In an exoskeleton's hip, this part lets the leg swing sideways and stops it from folding inward under the load. Datum: the fore-and-aft swing axis; x is outward, y up.

- A 12 mm pin on the axis, between two ears 46.2 mm apart, runs in two flanged bushes: 14 mm outside, seat 8 mm long, flange 1 mm thick.
- Below hang two cheeks, 9.53 mm thick with inner faces at x = ±17.5, their tops at y = −3.5. Each has two M6 fitted holes at y = −13, 12 mm ahead of and behind the middle.
- A yoke overhead has two sloping faces. At 25° of outward swing the outer one lies flat at y = 11 and must be met there.
- Inward swing must be adjustable from 3° to 10°. The inner face is met at x = −22, y = 23 when set to 3°.
- Inward moment: 134 N m at each step.
- Outdoors; 40 a year.

Start with the inward stop: 134 N m at 22 mm is 6.1 kN, and it has to be adjustable. A screw does that. It stands in a ledge that reaches inward to x = −29, over the top of the inner cheek, and is tapped M8 through the ledge's full 14 mm. The screw's head must be domed, to a radius of 12 mm: at 10° it then has 9.4 mm over the ledge, and a 4 mm jam nut and a 5.3 mm hexagon head take 9.3. A flat head would catch the tilted yoke face with its rim and stop at 8.6°. But a dome bears on a spot: the yoke is of 6061, about 930 MPa hard, and 6.1 kN would press a dent 2.9 mm wide and 0.09 mm deep into it. A hardened steel plate must therefore be let into the yoke's inner face, flush, where the screw lands.

At the ledge's root the force has an arm of 4.5 mm: 27 N m on 44 × 14² / 6 = 1,437 mm³ is 19 MPa. 7075-T6 suits the thread and the bush seats. The block is milled from plate in three set-ups and anodised.

Its length of 44 mm leaves 0.1 mm at each bush flange. The lower body is 35 mm wide and spaces the cheeks, with two 6.1 mm cross holes for their bolts. These pass 3 mm below the bush bore.

The flat top at y = 11 is itself the outward stop, so that end of travel needs no extra piece.

CAD program (CadQuery, mm):

```python
"""Carrier block. Swings on the abduction pin and spaces the cheeks; its ledge holds the inward stop screw. X is outward."""

import cadquery as cq

M6_FITTED = 6.1
HIP_RISE = 56  # flexion axis to abduction axis
PIN = 12
BUSH_WALL = 1
CARRIER_WIDE, CARRIER_LENGTH, CARRIER_TOP, CARRIER_BOTTOM = 35, 44, 11, -21
LEDGE_REACH, LEDGE_BOTTOM = 29, -3  # from the abduction axis
INWARD_STOP = 22
CARRIER_BOLTS = [(-12, 43), (12, 43)]


def carrier_outline():
    return [
        (-CARRIER_WIDE / 2, CARRIER_BOTTOM),
        (CARRIER_WIDE / 2, CARRIER_BOTTOM),
        (CARRIER_WIDE / 2, CARRIER_TOP),
        (-LEDGE_REACH, CARRIER_TOP),
        (-LEDGE_REACH, LEDGE_BOTTOM),
        (-CARRIER_WIDE / 2, LEDGE_BOTTOM),
    ]


block = cq.Workplane("XY").polyline(carrier_outline()).close().extrude(CARRIER_LENGTH / 2, both=True)

# The lead-ins clear the bends under the bushes' flanges.
block = (
    block.faces(">Z")
    .workplane(origin=(0, 0, 0))
    .hole(PIN + 2 * BUSH_WALL)
    .edges("%CIRCLE")
    .chamfer(BUSH_WALL)
)

block = (
    block.faces(">X")
    .workplane(origin=(0, 0, 0))
    .pushPoints([(up - HIP_RISE, along) for along, up in CARRIER_BOLTS])
    .hole(M6_FITTED)
)

block = block.faces(">Y").workplane(origin=(-INWARD_STOP, 0, 0)).hole(8)  # tapped M8

result = block
```
